Two 4000 A breakers, one above the other, feed the same load, and each phase is joined behind them by two parallel conductors. Design the rear one, for 2000 A. Heights count from midway between the breakers, depths from the axis of their terminal bolts.

The breakers' flat terminals are centred 568 mm up and down and are 12 mm thick; this conductor lies on their outer faces. Behind, its upright part has its front face at 677 mm and is bolted to cable terminals 118 mm up and to a bus 298 mm down. Every joint has two M16 bolts 60 mm apart, and parts may be out of place by 2 mm. A short circuit of 65 kA passes, with an insulating brace round both arms at 405 mm. Forty a year are made.

The conductor has to reach two terminals and two joints in one plane of bending, so it becomes a bracket with two arms. I bend it on the flat from a single copper bar of 120 x 12 mm: 2000 / 1440 = 1.39 A/mm². Bolting separate arms to an upright would add two joints that carry full current.

The arms' middles are 580 mm up and down, which lays them on the outer faces of the terminals. The upright's middle is 683 mm back. Inside bend radius is 20 mm, and each arm runs 45 mm past its bolts.

Over such lengths a small error of angle shifts the holes, so they are 20 mm for M16 and give 2 mm each way. Joint faces are nickel plated, and epoxy covers the copper between them. The bar is about 2.6 m long when straight and weighs some 34 kg, so two people lift it to the bench. There it is bolted to the front conductor and two cable terminals. Together they weigh nearly 80 kg, so a counterbalanced stacker, whose forks reach in over the cabinet's base, carries them into the bay strapped upright, and two people only guide them.

CAD program (FreeCAD, mm):

```python
"""Load riser C rear. y counts from the face of the cabinet's doors: the axis of the breakers' terminal bolts, the brief's datum for depths, lies at y = 575."""

import FreeCAD as App
import Part
from FreeCAD import Vector

BREAKER_ZS = (1727, 711)
STAB_Z = 60
STAB_BOLT_Y = 575
BAR_W, BAR_T, BAR_R = 120, 12, 20
BAR_BOLTS, BAR_END, BAR_HOLE = (-30, 30), 45, 20  # the holes give M16 bolts 2 each way, for the errors of bends and frames
LANE_PITCH, SOURCE_GAP = 105, 40
NEAR_LANES = [675 + k * LANE_PITCH for k in range(3)]
FAR_LANES = [y + 3 * LANE_PITCH + SOURCE_GAP for y in NEAR_LANES]
LINK_LEAVES = (-0.5 * BAR_T, 1.5 * BAR_T)
LINK_RISE = 270
BOTTOM_STAB_Z = BREAKER_ZS[1] - STAB_Z
RISER_Z = sum(BREAKER_ZS) / 2
BYPASS_Z = BOTTOM_STAB_Z + LINK_RISE
OUTPUT_Z = 1337


def rounded_block(start, end, half_height, r):
    """A block as wide as the bar, from start to end in y, with its two far edges along x rounded."""
    block = Part.makeBox(BAR_W, end - start, 2 * half_height, Vector(-BAR_W / 2, start, -half_height))
    edges = [e for e in block.Edges if abs(e.CenterOfMass.y - end) < 1e-4 and abs(e.CenterOfMass.x) < 1e-4]
    return block.makeFillet(r, edges)


# Joins the two breakers of a bay, at their outer stabs; z from midway between them.
y = FAR_LANES[2] + LINK_LEAVES[1]
z = BREAKER_ZS[0] - RISER_Z + STAB_Z + BAR_T
start = STAB_BOLT_Y - BAR_END

outside = rounded_block(start, y + BAR_T / 2, z + BAR_T / 2, BAR_R + BAR_T)
inside = rounded_block(start, y - BAR_T / 2, z - BAR_T / 2, BAR_R)
bar = outside.cut(inside)

# two bolt holes at each lap and at the breakers' stabs
holes = []
for x in BAR_BOLTS:
    for tap in (OUTPUT_Z, BYPASS_Z):
        holes.append(Part.makeCylinder(BAR_HOLE / 2, 2 * BAR_T, Vector(x, y - BAR_T, tap - RISER_Z), Vector(0, 1, 0)))
    for stab in (-z, z):
        holes.append(Part.makeCylinder(BAR_HOLE / 2, 2 * BAR_T, Vector(x, STAB_BOLT_Y, stab - BAR_T)))

result = bar.cut(holes)
Part.show(result)
```
